- Carries the left track's running gear on a pool robot; 30,000 a year.
- Datum: drive wheel axis, at the chassis flank; outboard positive.
- Wheel: turns on a fixed bush of 24.2 mm bore that ends at 37.1 mm and must not rotate. A disc with a key 13.6 x 2.9 x 1.2 mm and a 4.2 mm screw closes it.
- Bushes pass through for the rear idler (310 mm behind, 31 below; 20.8 mm diameter), the front brush (28.3 ahead, 31 below; 20.8 mm) and the motor shaft (41.6 behind, 5.8 above; 19.1 mm, pressed).
- Chassis: six holes for 3.5 mm screws, at (forward, up) -7/-52.5, -66/-46, -185/-53, -262/-53, 5/39 and 46/17 mm.
- Track: from 4 to 47 mm outboard; its inner teeth run tangent to radii of 63 mm at the wheel and 32 mm at the idler.
- Outer cover: lands at 21.5 mm, on the line of the axes 245 mm back, and 90 mm back, 18 mm to each side.
- Peak loads: track pull 86 N at 25.5 mm; gear force 120 N at 12.8 mm.

The plate must keep three shafts and the wheel in line while the track pulls on an overhung stub. Making stub, holes and posts in one moulding fixes all centres in one tool. Glass-filled polypropylene is stiff enough and hardly swells in water.

The plate is 3 mm thick. The hollow stub is 24 mm outside and 18.5 mm inside at its root. There the two loads add up to at most 86 x 22.5 + 120 x 9.8 = 3,110 N mm, or 3.5 MPa. Strength is ample, so tilt governs. Five ribs stiffen the plate round the stub, between the gears; they start 19.5 mm from the axis, 7.5 mm clear of the stub. The screws above and ahead of the axis hold the plate down near it.

Lugs at the root key the bush, and a slot in the stub's end takes the disc's key. Two rails, 27 mm high, run 0.5 mm inside the track's teeth and back the runs when the pool floor pushes them in.

Everything draws along the axle, so a plain two-part mould is enough. The screw holes are 4.3 mm, as the bushes locate the plate.

CAD program (CadQuery, mm):

```python
"""Left side plate.

Drawn in the robot's (y, z): here x runs forward and y up from the pool floor, so the wheel's axis lies at x = 0, y = 73.
The chassis flank is z = 0. The last step mirrors the plate, so outboard is -z in the result.
"""

import math
import cadquery as cq


def tan(degrees):
    return math.tan(math.radians(degrees))


def polar(r, degrees):
    return r * math.cos(math.radians(degrees)), r * math.sin(math.radians(degrees))


SIDES = (1, -1)  # upper, lower run of the track
WALL = 3
DRAFT = 0.6
RIB_R = 1.2
PLAY = 0.4  # running clearance of moulded pieces, on the diameter
SEAM = 0.3
SCREW_PILOT, SCREW_CLEAR, SCREW_BOSS = 2.8, 3.9, 8
AXLE_SCREW_PILOT, AXLE_SCREW_BOSS = 3.3, 9.5
MODULE = 2
RING_TEETH = 58
PINION_TEETH = 16
CENTRES = MODULE * (RING_TEETH - PINION_TEETH) / 2
GEAR_X = 133.3
WHEEL_Z = 73
IDLER_Y, IDLER_Z = -310, 42
RAKE = math.degrees(math.atan2(WHEEL_Z - IDLER_Z, -IDLER_Y))
SPAN = math.hypot(IDLER_Y, WHEEL_Z - IDLER_Z)
BRUSH_ANGLE = -math.degrees(math.asin((WHEEL_Z - IDLER_Z) / CENTRES))
BRUSH_Y = polar(CENTRES, BRUSH_ANGLE)[0]
MOTOR_ANGLE = 172
MOTOR_Y, MOTOR_Z = polar(CENTRES, MOTOR_ANGLE)[0], WHEEL_Z + polar(CENTRES, MOTOR_ANGLE)[1]
BODY_X, NOSE_R, TAIL_R = 128.5, 65, 36
FLOOR_SCREWS = [(-7, 20.5), (-66, 27), (-185, 20), (-262, 20)]
PILLARS = [(5, 112), (46, 90)]  # each takes a screw, over and ahead of the axle
PLATE_SCREWS = FLOOR_SCREWS + PILLARS
SEAL_D = 19
BELT_T = 4
RIB_H = 3
COG_H = 3
HUB_L = 32
STUB_D = 24
STUB_RIBS, STUB_RIB_R, STUB_RIB_L = (0, 60, 115, 205, 250), 34, 29
BUSH_D = 21
COVER_POSTS, POST_X = [(-90, 18), (-90, -18), (-245, 0)], 150  # along and across the line of the axes
STUB_Z = GEAR_X + HUB_L + SEAM - BODY_X
ORIGIN, AXIS_Z = (0, 0, 0), (0, 0, 1)


def rods(d, height, *points):
    return cq.Workplane("XY").pushPoints(points).circle(d / 2).extrude(height)


def lean(height):
    return abs(height) * tan(DRAFT)


def peg(d, z0, z1, draft=DRAFT):
    """A round of diameter d at z0 that narrows toward z1."""
    height = abs(z1 - z0)
    cone = cq.Solid.makeCone(
        d / 2,
        d / 2 - height * tan(draft),
        height,
        cq.Vector(0, 0, z0),
        cq.Vector(0, 0, 1 if z1 > z0 else -1),
    )
    return cq.Workplane(obj=cone)


def pad(w, l, z0, z1):
    """A block, w by l at z0, that narrows toward z1."""
    return cq.Workplane("XY", origin=(0, 0, z0)).rect(w, l).extrude(z1 - z0, taper=DRAFT)


def teardrop(front_r, rear_r):
    """The outline round a circle on the wheel axis and one on the idler axis, along the line of the axes."""
    opening = 90 + math.degrees(math.asin((front_r - rear_r) / SPAN))
    front = [polar(front_r, t) for t in (-opening, 0, opening)]
    rear = [(x - SPAN, y) for x, y in (polar(rear_r, t) for t in (opening, 180, -opening))]
    return (
        cq.Workplane("XY")
        .moveTo(*front[0])
        .threePointArc(front[1], front[2])
        .lineTo(*rear[0])
        .threePointArc(rear[1], rear[2])
        .close()
    )


def flat_face(part, z):
    return part.faces("|Z").filter(lambda f: abs(f.Center().z - z) < 0.01).val()


def make_side_plate():
    # drawn along the line of the axes, with the wheel axis at the origin
    r = STUB_D / 2
    plate = teardrop(NOSE_R + 1, TAIL_R - 1).extrude(WALL)
    stub = (
        cq.Workplane("XZ")
        .polyline([(0, WALL), (r, WALL), (r - lean(STUB_Z - WALL), STUB_Z - 0.6), (r - 1, STUB_Z), (0, STUB_Z)])
        .close()
        .revolve(360, (0, 0, 0), (0, 1, 0))
    )
    plate = plate.union(stub)
    for angle in STUB_RIBS:  # ribs inside the wheel, between the pinions
        rib = pad(STUB_RIB_L, 2, WALL, 13).translate((STUB_RIB_R, 0, 0))
        plate = plate.union(rib.rotate(ORIGIN, AXIS_Z, angle))
    plate = (
        plate.cut(peg(STUB_D - 5.5, 0, STUB_Z - WALL))
        .union(peg(AXLE_SCREW_BOSS, STUB_Z - 1, STUB_Z - 15))
        .cut(rods(AXLE_SCREW_PILOT, STUB_Z, (0, 0)))
        .cut(pad(14, 3.2, STUB_Z, STUB_Z - 1.5))
    )

    post_h = POST_X - BODY_X
    for x, y in COVER_POSTS:
        post = (
            peg(SCREW_BOSS, post_h, WALL, -DRAFT)
            .union(pad(16, 1.8, WALL, 12))
            .union(pad(1.8, 16, WALL, 12))
        )
        bore = rods(SCREW_PILOT, post_h, (0, 0)).union(peg(4.4, 0, 9))
        plate = plate.union(post.translate((x, y, 0))).cut(bore.translate((x, y, 0)))

    for side in SIDES:  # rails that back the two runs of the track
        ribs = (
            cq.Workplane("XY", origin=(0, -side * 3.5, WALL))
            .rarray(56, 1, 4, 1)
            .rect(2, 6)
            .extrude(24 - WALL, taper=DRAFT)
        )
        rail = (
            pad(224, 2.6, WALL, 30)
            .union(ribs)
            .translate((-165, side * (WHEEL_Z - RIB_H - BELT_T - COG_H - 1.8), 0))
            .rotate(ORIGIN, AXIS_Z, side * RAKE)
        )
        plate = plate.union(rail)

    # inside corners at the foot of all that stands on the plate, and at the end of the stub's hollow
    corners = [edge for wire in flat_face(plate, WALL).innerWires() for edge in wire.Edges()]
    corners += flat_face(plate, STUB_Z - WALL).Edges()
    plate = plate.newObject(corners).fillet(RIB_R)

    lugs = pad(STUB_D + 3, 3, WALL, WALL + 4).cut(rods(STUB_D - WALL, STUB_Z, (0, 0)))
    plate = plate.union(lugs)  # lugs that key the bush

    # from the line of the axes to (y, z)
    plate = plate.rotate(ORIGIN, AXIS_Z, RAKE).translate((0, WHEEL_Z, 0))
    return (
        plate.cut(rods(BUSH_D, STUB_Z, (BRUSH_Y, IDLER_Z), (IDLER_Y, IDLER_Z)))
        .cut(rods(SEAL_D, STUB_Z, (MOTOR_Y, MOTOR_Z)))
        .cut(rods(SCREW_CLEAR + PLAY, STUB_Z, *PLATE_SCREWS))  # wide, as the bushes locate the plate
    )


result = make_side_plate().mirror("XY")
```
